- Joins a camera front to the tilt servo of a robot's mast camera.
- Datum: the tilt axis, camera looking level; distances run forward.
- Servo: flat face at 22 mm, 58 wide and 46 high, with M4 threads 10 mm deep at ±24 across. A 4 mm lead comes out of its middle.
- Camera front: back face at 48 mm, 132 × 60 mm, with 4.5 mm holes at ±26 across, ±21 up. Behind it the 20 mm camera barrel sticks out 14 mm, with a 26 mm ring nut on it, and two 12 mm lamp barrels at ±46 across, 4 up, stick out 2 mm, with cables and lamp leads.
- The servo sits between two fixed arms with inner faces at ±34 mm. Their front edges stand at 21 mm; the upper corner, 28 mm up, is rounded to 22 mm, the lower, 18 mm down, to 14 mm. Rearward from these corners the upper edge climbs 8 mm in 67, and the lower drops 24 mm in 45.
- Tilt: 30° down to 42° up. The servo gives 2 Nm continuously and 6 Nm at peak, so keep it light.
- Rain, −20 to 50 °C. 40 a year.

Weight on the tilt servo and only 40 pieces a year point to nylon: PA12, printed from powder, with no tooling.

The distance is given: 26 mm from servo face to camera front. A foot of 64 × 48 mm covers the servo and fits between the arms with 2 mm at each side. The wide part, with the camera front's 132 × 60 mm outline, begins 6 mm further forward, 28 mm from the tilt axis. This lets it swing past the arms' rounded corners, which come closest at 42° up. The upper rounding's centre lies 1 mm behind the tilt axis and 8.5 mm above it, so the arms reach 22 + 8.47 × sin 42° − 1 × cos 42° = 26.93 mm toward the wide part: a gap of 1.07 mm. Beginning at 27 mm would leave 0.07 mm, where printed nylon varies by some 0.3 mm. The mouth's floor beside the foot is 2 mm thick.

A mouth of 112 × 28 mm, 18 mm deep, takes the barrel and leads. It leaves an 8 mm floor. Two M4 × 16 screws go through that floor and reach 8 mm into the servo, and an 8 mm hole between them passes the lead. The camera front is held by 4.2 mm thread-forming screws in four 3.4 mm pilots.

The joint to the camera front has no seal, and without a drain, rain that seeps in could stand 10 mm deep round the leads, up to the lead hole. Two 5 mm holes therefore run from the mouth straight down through the bottom wall. One, in the middle, 33 mm from the tilt axis, drains it when the camera looks level or up. Alone it would let water stand 12.5 × tan 30° = 7.2 mm high against the camera front at 30° down. The other, at 44 mm and 16 mm to the left, clear of the ring nut, brings that to 1.5 × tan 30° = 0.9 mm.

The part in CadQuery (millimetres):

```python
"""Post camera hood."""

import cadquery as cq

SIDES = (-1, 1)  # right, left
CLEAR = {3: 3.4, 4: 4.5, 5: 5.5, 6: 6.6, 8: 9, 10: 11}
PILOT = 3.4  # for 4.2 thread-forming screws in nylon

BEZEL_BOLTS = [(i * 26, j * 21) for i in SIDES for j in SIDES]

POST_EYE = cq.Workplane("YZ", origin=(48, 0, 0))


def panel(width, height, r, depth):
    return POST_EYE.rect(width, height).extrude(-depth).edges("|X").fillet(r)


bezel = [(40, -30), (66, -14), (66, 22), (52, 30)]

p = (
    POST_EYE.polyline(bezel + [(-x, y) for x, y in reversed(bezel)])
    .close()
    .extrude(-20)  # clears the arms at 42 degrees up
)
p = p.edges("|X").filter(lambda e: abs(e.Center().z - 22) < 0.01).fillet(5)
p = p.edges("|X").filter(lambda e: e.Center().z < 0 or e.Center().z > 29).fillet(8)
p = p.union(panel(64, 48, 4, 26))

# Room for the camera and lamps behind a bezel, and the pilots of its screws.
p = p.cut(panel(112, 28, 6, 18))
p = p.cut(POST_EYE.pushPoints(BEZEL_BOLTS).circle(PILOT / 2).extrude(-16))

p = p.cut(POST_EYE.pushPoints([(-24, 0), (24, 0)]).circle(CLEAR[4] / 2).extrude(-26))
p = p.cut(POST_EYE.circle(8 / 2).extrude(-26))

# rain drains, for looking level or up and for looking down
p = p.cut(cq.Workplane("XY").pushPoints([(33, 0), (44, 16)]).circle(5 / 2).extrude(-30))

result = p
```
